This rib separates two runs of heating wire in a furnace bore and keeps them from falling out, also overhead. It slides in lengthwise after the wire and is cemented.

Radii are from the bore's axis. The wire is 5 mm thick, on radius 167, with runs 7.66° apart, one on either side of the rib. Each run is waved 4 mm to both sides, weighs 0.35 N and reaches 1,380 °C. On the far side of each run, a fixed lip ends 3 mm from the run's centreline, between radius 160 and 164.

The tube behind has a flat at radius 170.1 with a dovetail channel: 6 mm wide at the flat, 10 at the back, 6 deep. Rings close both ends, 228 mm apart. Nothing may stand inside radius 160. Yearly need: 6,900.

One constant section does the whole job, so the rib is sawn to 228 mm from formed high-alumina fibre strip, which stands the wire's heat and insulates it.

The web is 8.4 to 9.2 mm wide. That leaves 6.75 mm from each run's centreline to the web, enough for a waved wire that reaches about 6.4 mm. At the bore the rib spreads to 15.4 mm, with lips 4 mm thick. Each lip ends 3 mm from the run's centreline and leaves a 6 mm slot with the fixed lip opposite. At a crest about 3.4 mm of the wire's width lies over the lip, so it is carried overhead while the slot lets heat out.

The dovetail is 0.1 mm smaller than its channel on every face. This is room for cement, and the shape still holds the rib if the cement cracks.

The model, in build123d:

```python
"""End rib."""

from build123d import *

LENGTH, JACKET_R = 2400, 200
THIN, THICK = 1.5, 2  # the casing's two sheets
BORE_R, BODY_R = 160, JACKET_R - THIN
BAND = RING_T = 35  # a band lies half in the sockets of two liners: a stepped joint that may slide
SOCKET = BAND / 2
TAIL_NECK, TAIL_W, TAIL_H = 6, 10, 6  # dovetail of such a rib
CEMENT = 0.2  # a hole in the fibre is so much wider than what it takes
BOUNDS = (THICK + RING_T, 300, 750, 1200, 1650, 2100, LENGTH - THICK - RING_T)
SLOTS, SLOT_W = (47, 39, 39, 39, 39, 47), 6
ZONES = list(zip(BOUNDS, BOUNDS[1:], SLOTS))
WIRE_R = 167
GROOVE_W, GROOVE_H = 13.5, 6  # a T behind each slot, with lips 4 thick before it and 28.5 of fibre behind


def across(y):
    """The plane across the axis at y. It faces the loading end."""
    return Plane.XZ.offset(-y)


def mirrored(half):
    return [(-x, z) for x, z in reversed(half)] + half


def slotted_ring(slots):
    with BuildSketch() as section:
        Circle(BODY_R)
        Circle(BORE_R, mode=Mode.SUBTRACT)
        with PolarLocations(WIRE_R, slots, start_angle=90 + 180 / slots):
            Rectangle(GROOVE_H, GROOVE_W, mode=Mode.SUBTRACT)
            Rectangle(2 * GROOVE_H, SLOT_W, align=(Align.MAX, Align.CENTER), mode=Mode.SUBTRACT)
    return section.sketch


def rib_room(slots):
    """All that lies between the two slots beside the top, and a dovetail behind it."""
    corner, middle = (Vector(x, z).rotate(Axis.Z, -180 / slots) for x, z in ((-GROOVE_W / 2, WIRE_R + GROOVE_H / 2), (0, WIRE_R)))
    with BuildSketch() as room:
        Polygon(*mirrored([(TAIL_W / 2, corner.Y + TAIL_H), (TAIL_NECK / 2, corner.Y), (corner.X, corner.Y), (middle.X, middle.Y)]), (0, 0), align=None)
    return room.sketch


def rib_section(zone):
    ring, room = slotted_ring(SLOTS[zone]), rib_room(SLOTS[zone])
    with BuildSketch() as section:
        add(room)
        offset(amount=-CEMENT / 2, kind=Kind.INTERSECTION)
        add(ring, mode=Mode.INTERSECT)
    return section.sketch


zone = 0

front, rear, _ = ZONES[zone]
section = rib_section(zone)
with BuildPart() as part:
    with BuildSketch(across(SOCKET)):
        add(section)
    extrude(amount=front - rear + BAND)

result = part.part
```
